Design the outboard half of a drone arm's folding joint.
- Datum: joint face and tube axis. x runs outboard, z up.
- Arm tube: 35 mm outside, 32 inside, starting at x = 17, with a level 4 mm cross bolt at x = 50. Leads in an 11 mm braid pass through it.
- Fold pin: 8 mm, vertical, in the joint face at y = 33. The inboard half's ears stand at z = ±24.3, with 1.6 mm thrust washers inside them.
- This half turns on two flanged bronze bushes, 10 mm outside and 10 long, flange 12 x 1.
- It carries a latch 16 mm wide on a level 4 mm pin at x = 12, z = 27.5. The latch's 8.5 mm spring stands at x = 25, its foot at z = 20. The latch hooks behind a catch on the inboard half, which is 22 mm wide, reaches z = 31 and has its front in the joint face. Toward the catch the latch's underside runs 6 mm above its pin. When the arm is folded, this half stops the latch 8° below its latched place.
- Fold: 0 to 135°, with a firm stop at each end. The inboard half's stop for 135° is a rib 4.5 mm thick, level with the axis. Its face lies on the line from x = -8.8, y = 32.6 to x = -21.4, y = 45.6.
- Load: 150 N upward at x = 307.
- Outdoors, pesticide mist, 0 to 40 °C. 8,000 a year.

The load gives 150 x 307 = 46 N m at the joint. Socket, knuckle and latch lugs in one piece call for moulding, and PA6-GF30 gives the stiffness. The mould parts on the joint face, which is also the open stop.

The socket is 60 mm long and 43 mm across at the face. Its seat is bored to 35.1 mm for 43 mm, to bond the tube. A ring with a rounded 28 mm bore stops the tube and keeps the leads off its sawn end.

The knuckle is 45.4 mm tall, which leaves room for the washers. With bush centres 34 mm apart, each takes at most 1.35 kN, or 15 MPa on its seat. The bore is reamed in one pass for alignment. Recesses of 12.3 x 1.2 mm shut each flange in under its washer.

Plates 4.5 mm thick, above and below, run from the knuckle back along the socket. A rib level with the axis meets the other half at 135°. Two lugs hold the latch pin, and a shallow pocket seats the spring.

The part in build123d (millimetres):

```python
"""Hinge outer."""

import math
from collections import namedtuple
from build123d import *

SIDES = (-1, 1)
DRAFT = 0.6  # on mouldings
PITCH = {3: 0.5, 4: 0.7, 5: 0.8, 6: 1}
CROSS_HOLE = 4.1  # close on the M4 bolts that pin the tubes; their locknuts are only drawn snug
TUBE_STOP, STOP_T, STOP_BORE = 17, 2.5, 28  # a ring stops each tube, and its round lip keeps the leads off the sawn end
SOCKET_D, SOCKET_L, SOCKET_BORE, SOCKET_BOLT_X = 43, 60, 35.1, 50
PIN_Y, FOLD = 33, 135
PIN_D = 8
KNUCKLE_R, BARREL_R, KNUCKLE_Z, HINGE_BUSH = 11, 9.3, 22.7, (10, PIN_D + 0.02, 10)  # the outer half turns on two flanged bushes, ISO 4379 form F
BUSH_RECESS = (12.3, 1.2)
HINGE_RIB = 4.5
BRACE_L = 42
BRACE_Y = 12.5
STOP_RIB_T, STOP_FACE, STOP_RIB_L = 4.5, [(6, 6.5), (24, 6.2)], 44  # the folded stop: its face's ends on the outer half, from the pin
LATCH_AT = (12, 27.5)
LATCH_PIN = 4
LATCH_REST = 8
LUG_Y, LUG_T, LUG_R = 8.3, 3.7, 4.5
HOOK_UNDER = 6
SPRING_X = 25
SPRING_SEAT_Z = 20
SPRING_D = 8.5
TIGHT = 0.03
UP, DOWN = (0, 0, 1), (0, 0, -1)
STANDING = (Align.CENTER, Align.CENTER, Align.MIN)
Bore = namedtuple("Bore", "at way d depth kind", defaults=["drill"])  # kind: drill, ream, tap or blind tap


def slope(degrees):
    return math.tan(math.radians(degrees))


def polar(radius, degrees, z=0):
    return (radius * math.cos(math.radians(degrees)), radius * math.sin(math.radians(degrees)), z)


def toward(at, way):
    """The place whose z points along way."""
    return Location(Plane(origin=at, z_dir=way))


def outline(points, plane=Plane.XZ, radius=0):
    """A closed sketch through the points, with rounded corners if a radius is given."""
    with BuildSketch(plane) as sketch:
        Polygon(*points, align=None)
        if radius:
            fillet(sketch.vertices(), radius)
    return sketch.sketch


def post(at, way, d, length, draft=0, mode=Mode.ADD):
    """A round feature of the part being built, d across at its foot, narrowing by the draft."""
    with Locations(toward(at, way)):
        if draft:
            Cone(d / 2, d / 2 - length * slope(draft), length, align=STANDING, mode=mode)
        else:
            Cylinder(d / 2, length, align=STANDING, mode=mode)


def bores(holes):
    """Machined holes of the part being built. A blind thread has three pitches of tap drill, and its point, beyond it."""
    for hole in holes:
        post(hole.at, hole.way, hole.d, hole.depth, mode=Mode.SUBTRACT)
        if hole.kind == "blind tap":
            core, depth = hole.d - PITCH[hole.d], hole.depth + 3 * PITCH[hole.d]
            post(hole.at, hole.way, core, depth, mode=Mode.SUBTRACT)
            with Locations(toward(Vector(hole.at) + Vector(hole.way) * depth, hole.way)):
                Cone(core / 2, 0, 0.3 * core, align=STANDING, mode=Mode.SUBTRACT)


def cored(cores):
    """Sockets of the part being built, as the mould's pins leave them."""
    for core in cores:
        post(core.at, core.way, core.d, core.depth, DRAFT, Mode.SUBTRACT)


def across(at, way, outer, d=CROSS_HOLE):
    """A hole right through something round that is outer across."""
    return Bore(tuple(Vector(at) - Vector(way) * outer / 2), way, d, outer)


def drafted_slab(low, high, reach):
    """The section of a plate that lies along x, thickest on the joint face."""
    lean = reach * slope(DRAFT)
    return [(-reach, low + lean), (0, low), (reach, low + lean), (reach, high - lean), (0, high), (-reach, high - lean)]


def hinge_braces(way, radius, top, inside):
    """Two plates round the pin, out to top and in to y = inside, that run back to a socket along way."""
    toe = Vector(BRACE_L, BRACE_Y - PIN_Y)
    touch = polar(radius, math.degrees(math.atan2(toe.Y, toe.X) + math.acos(radius / toe.length)))
    with BuildPart() as part:
        with BuildSketch(Plane.XY.offset(top)):
            with Locations((0, PIN_Y)):
                Circle(radius)
            add(outline([(0, inside), (way * BRACE_L, inside + BRACE_L * slope(DRAFT)), (way * BRACE_L, BRACE_Y), (way * touch[0], PIN_Y + touch[1]), (0, PIN_Y)], Plane.XY))
        extrude(amount=-HINGE_RIB)
        extrude(outline(drafted_slab(top - HINGE_RIB, top, SOCKET_L)), SOCKET_L, both=True, mode=Mode.INTERSECT)
        mirror(about=Plane.XY)
    return part.part


def stop_slab():
    return extrude(outline(drafted_slab(-STOP_RIB_T / 2, STOP_RIB_T / 2, SOCKET_L)), SOCKET_L, both=True, mode=Mode.PRIVATE)


STOP_ENDS = {way: [Vector(0, PIN_Y) + Vector(end).rotate(Axis.Z, turn) for end in STOP_FACE] for way, turn in ((1, 0), (-1, FOLD))}


def stop_rib(way):
    """Level with the arm's axis, clear of the barrel on the inner half. When the arm is folded, the ribs of both halves meet face to face."""
    side = SOCKET_D / 2
    with BuildPart() as part:
        points = [(0, side - 2), (0, PIN_Y), *((end.X, end.Y) for end in STOP_ENDS[way]), (way * STOP_RIB_L, side - 2)]
        extrude(outline(points, Plane.XY), STOP_RIB_T, both=True)
        add(stop_slab(), mode=Mode.INTERSECT)
        if way < 0:
            post((0, PIN_Y, -STOP_RIB_T), UP, 2 * BARREL_R + 1, 2 * STOP_RIB_T, mode=Mode.SUBTRACT)
    return part.part


def hinge_socket(way):
    """The socket's outside, in the part being built."""
    post((0, 0, 0), (way, 0, 0), SOCKET_D, SOCKET_L, DRAFT)


def hinge_cores(way):
    """The socket's two cored ends, with the tube's stop between them. The seat keeps stock for boring; mouth and lip are round for the leads."""
    mouth, seat, lip, front = SOCKET_BORE / 2 + 0.2, SOCKET_BORE / 2 - 0.15, STOP_BORE / 2, TUBE_STOP - STOP_T
    with BuildSketch(Plane.XY) as section:
        points = [
            (-1, 0), (-1, mouth + 1.5), (0, mouth + 1.5), (0, mouth), (front, mouth - front * slope(DRAFT)), (front, lip), (TUBE_STOP, lip),
            (TUBE_STOP, seat - (SOCKET_L - TUBE_STOP) * slope(DRAFT)), (SOCKET_L, seat), (SOCKET_L, 0),
        ]
        add(outline([(way * x, y) for x, y in points], Plane.XY))
        fillet(section.vertices().filter_by(lambda v: abs(v.Y - lip) < 0.01 or (v.center() - Vector(0, mouth)).length < 0.01), 1.2)
    revolve(section.sketch, Axis.X, mode=Mode.SUBTRACT)


def tube_seat(mouth, way, depth):
    """The bored seat of an arm tube with its lead-in, in the part being built."""
    post((mouth, 0, 0), (way, 0, 0), SOCKET_BORE, depth, mode=Mode.SUBTRACT)
    post((mouth, 0, 0), (way, 0, 0), SOCKET_BORE + 1, 0.5, 45, Mode.SUBTRACT)


KNUCKLE_CORES = [Bore((0, PIN_Y, side * KNUCKLE_Z), (0, 0, -side), HINGE_BUSH[0] - 0.4, KNUCKLE_Z) for side in SIDES]
KNUCKLE_RECESSES = [Bore(core.at, core.way, *BUSH_RECESS) for core in KNUCKLE_CORES]
REST_Z = LATCH_AT[1] + HOOK_UNDER / math.cos(math.radians(LATCH_REST)) - LATCH_AT[0] * slope(LATCH_REST)


def hinge_outer_moulding():
    x, z = LATCH_AT
    foot = SOCKET_BORE / 2 - 3
    with BuildPart() as lugs:
        with BuildSketch(Plane.XZ):
            Polygon((0, foot), (2 * x + 2 * LUG_R, foot), (2 * x + 2 * LUG_R, z - 2 * LUG_R), (x + LUG_R, z + LUG_R), (0, z + LUG_R + 0.5), align=None)
            fillet(vertices().sort_by(Axis.Y)[-2], LUG_R)
        extrude(amount=SOCKET_D, both=True)
        extrude(outline(drafted_slab(LUG_Y, LUG_Y + LUG_T, SOCKET_L), Plane.XY), SOCKET_D, mode=Mode.INTERSECT)
        mirror(about=Plane.XZ)
    with BuildPart() as part:
        hinge_socket(1)
        post((0, PIN_Y, -KNUCKLE_Z), UP, 2 * BARREL_R, 2 * KNUCKLE_Z)
        add(hinge_braces(1, KNUCKLE_R, KNUCKLE_Z, LUG_Y + 0.2))
        extrude(outline([(BRACE_Y, 1 - KNUCKLE_Z), (PIN_Y, 1 - KNUCKLE_Z), (PIN_Y, KNUCKLE_Z - 1), (BRACE_Y, KNUCKLE_Z - 1)], Plane.YZ), HINGE_RIB - 1, dir=(1, 0, 0), taper=DRAFT)
        add(lugs.part)
        wall = LUG_Y + LUG_T / 2
        extrude(outline([(-wall, foot), (wall, foot), (wall, REST_Z), (-wall, REST_Z)], Plane.YZ), HINGE_RIB, dir=(1, 0, 0), taper=DRAFT)  # the catch butts on it, and the free latch rests on it
        add(stop_rib(1))
        hinge_cores(1)
        cored(KNUCKLE_CORES + KNUCKLE_RECESSES)
    return part.part


HINGE_OUTER_HOLES = [
    Bore((0, PIN_Y, KNUCKLE_Z), DOWN, HINGE_BUSH[0] - TIGHT, 2 * KNUCKLE_Z, "ream"),
    across((SOCKET_BOLT_X, 0, 0), (0, 1, 0), SOCKET_D),
    across((LATCH_AT[0], 0, LATCH_AT[1]), (0, 1, 0), 2 * (LUG_Y + LUG_T), LATCH_PIN),
]
SPRING_POCKET_D = SPRING_D + 0.5

with BuildPart() as part:
    add(hinge_outer_moulding())
    tube_seat(SOCKET_L, -1, SOCKET_L - TUBE_STOP)
    bores(HINGE_OUTER_HOLES)
    post((SPRING_X, 0, SPRING_SEAT_Z), UP, SPRING_POCKET_D, 3, mode=Mode.SUBTRACT)

result = part.part
```
